Front axle of a solar toy car of 8.6 g. Positions are measured from the car's middle, the same on both sides.

- Runs in plain ABS bosses, from 12.35 to 13.75 mm. Inboard forks at 8.9 to 9.9 mm have slots 1.12 mm wide.
- Carries a nylon wheel at each end. The wheels' blind bores end at 16.75 mm and grip on ribs that lie on a 0.92 mm circle. The tyres' middles are at 16.15 mm.
- A child presses the wheels on, either way round, and pushes the axle up into its seats.
- A thumb may put 50 N on the roof over this axle, and the axle must not stay bent.
- The motor's thrust is only a few millinewtons, so drag in the bosses must be as low as the load allows.
- 50,000 a year.

Drag grows with the diameter and strength with its cube, so the thumb load decides. Each wheel takes 25 N at 3.1 mm from the middle of its boss, or 77.5 N·mm. At 1.0 mm diameter that is 77.5 / 0.098 = 790 MPa. At 0.8 mm it would be about 1,540 MPa.

Even 790 MPa would bend soft C45, and also C45 as it is usually hardened and tempered, which yields at about 490 MPa. So the wire is hardened and then tempered less, to 350 to 380 HV, for a yield of at least 900 MPa; its yield needs checking on samples. Nickel plating keeps the running surface from rusting.

The shaft is cut from wire on a cold heading machine, to 33.5 mm, the distance between the bottoms of the two bores. It has no grooves or knurls: the wheels' ribs do the gripping, and a groove would weaken the wire. Both ends have the same 0.15 mm chamfer, so it goes in either way round and doesn't shave the ribs.

CAD program (CadQuery, mm):

```python
"""Front shaft."""

import cadquery as cq

LEAD_IN = 0.3
SHAFT_D = 1.0  # steel wire
HUB_CAP = 0.75
FRONT_HALF = 17.5
FRONT_SHAFT_L = 2 * (FRONT_HALF - HUB_CAP)

result = (
    cq.Workplane("XY")
    .circle(SHAFT_D / 2)
    .extrude(FRONT_SHAFT_L / 2, both=True)
    .faces("<Z or >Z")
    .edges()
    .chamfer(LEAD_IN / 2)
)
```
